- One sheet of one stator tooth. Stacks 55 mm long make a tooth, and twelve teeth make the ring of a servo motor.
- From the motor's axis: the ring is 56 across outside, shrunk into a frame, and 29 in the bore, round a rotor of 28.2.
- Each tooth carries 0.31 mWb, reversing at 200 Hz.
- A coil is wound on the single tooth before the ring is closed: 184 turns of 0.34 wire, about 20 mm² each side, with 0.2 film round it.
- A cap at each end of the stack has a locating peg 1.35 across, 2 long, 25.8 from the axis.
- Sheets must hold together on leaving the tool, and teeth must line up by themselves when the ring closes. The ring is then welded outside.
- 26.4 million a year.

At 26 million sheets a year only a progressive die makes sense, and it can do the stacking too. Two half-sheared pegs, 1.2 across and 0.25 high, lock each sheet into the one before. Pegs on every sheet would also lock each tooth to the last one, so only 109 of the 110 have them: in the first sheet of each stack the die pierces two 1.2 mm holes right through instead, with punches switched in at every 110th stroke, and the second sheet's pegs enter these. The program builds that sheet as `first_lamination`; its result is the sheet with pegs. M400-50A at 0.5 mm is the plain choice for 200 Hz; 0.35 would cut the losses but takes 157 sheets a tooth instead of 110.

The tooth is 4.6 wide: 0.31 mWb over 4.6 × 55 mm is 1.2 T. Neighbouring teeth run 120° apart in phase, so the yoke between them peaks at 1/√3 of that: 0.18 mWb through 2.5 mm at the seam, so 1.3 T. This leaves the slot to the copper.

Shoes reach up to 0.9 mm past the tooth on each side and keep the coil from sliding inward; between neighbours a 2 mm mouth stays open. A round tongue of radius 0.53 on one seam enters a groove of 0.55 on the next tooth and lines the ring up. A 1.5 mm hole takes the cap's peg.

CAD program (CadQuery, mm):

```python
"""Lamination."""

import math
import cadquery as cq


def polar(radius, angle):
    return (radius * math.cos(math.radians(angle)), radius * math.sin(math.radians(angle)))


SIDE = 60
RELIEF = 10
TEETH = 12
STATOR_D = 56
STATOR_BORE = 29
SHEET = 0.5
SECTOR = 180 / TEETH
TOOTH_W, SHOE_BACK, YOKE_FACE, SLOT_MOUTH, SLOT_R = 4.6, 15.8, 24.6, 2, 0.4
TONGUE_AT, TONGUE_R = 26.7, 0.55
PEG_AT = 25.8
PEG_D = 1.5
LOCKS, LOCK_D, LOCK_H = [(18, 0), (23, 0)], 1.2, 0.25  # half-sheared pegs, by which the die presses each sheet on the one before
BOND = 0.02


def tooth():
    ring = cq.Workplane("XY").circle(STATOR_D / 2).circle(STATOR_BORE / 2).extrude(SHEET)
    sector = (
        cq.Workplane("XY")
        .polyline([(0, 0), polar(SIDE, -SECTOR), polar(SIDE, SECTOR)])
        .close()
        .extrude(SHEET)
    )
    slots = (
        cq.Workplane("XY")
        .pushPoints([((SHOE_BACK + YOKE_FACE) / 2, side * (TOOTH_W + RELIEF) / 2) for side in (1, -1)])
        .rect(YOKE_FACE - SHOE_BACK, RELIEF)
        .extrude(SHEET)
        .edges("|Z")
        .fillet(SLOT_R)
    )
    mouths = (
        cq.Workplane("XY")
        .polarArray(SHOE_BACK, -SECTOR, 2 * SECTOR, 2)
        .rect(TOOTH_W, SLOT_MOUTH)
        .extrude(SHEET)
    )
    tongue = cq.Workplane("XY").pushPoints([polar(TONGUE_AT, SECTOR)]).circle(TONGUE_R - BOND).extrude(SHEET)
    groove = cq.Workplane("XY").pushPoints([polar(TONGUE_AT, -SECTOR)]).circle(TONGUE_R).extrude(SHEET)
    peg_hole = cq.Workplane("XY").center(PEG_AT, 0).circle(PEG_D / 2).extrude(SHEET)
    return ring.intersect(sector).cut(slots).cut(mouths).union(tongue).cut(groove).cut(peg_hole)


locks = cq.Workplane("XY").pushPoints(LOCKS).circle(LOCK_D / 2).extrude(LOCK_H)

lamination = tooth().union(locks.translate((0, 0, SHEET))).cut(locks)

result = lamination
```
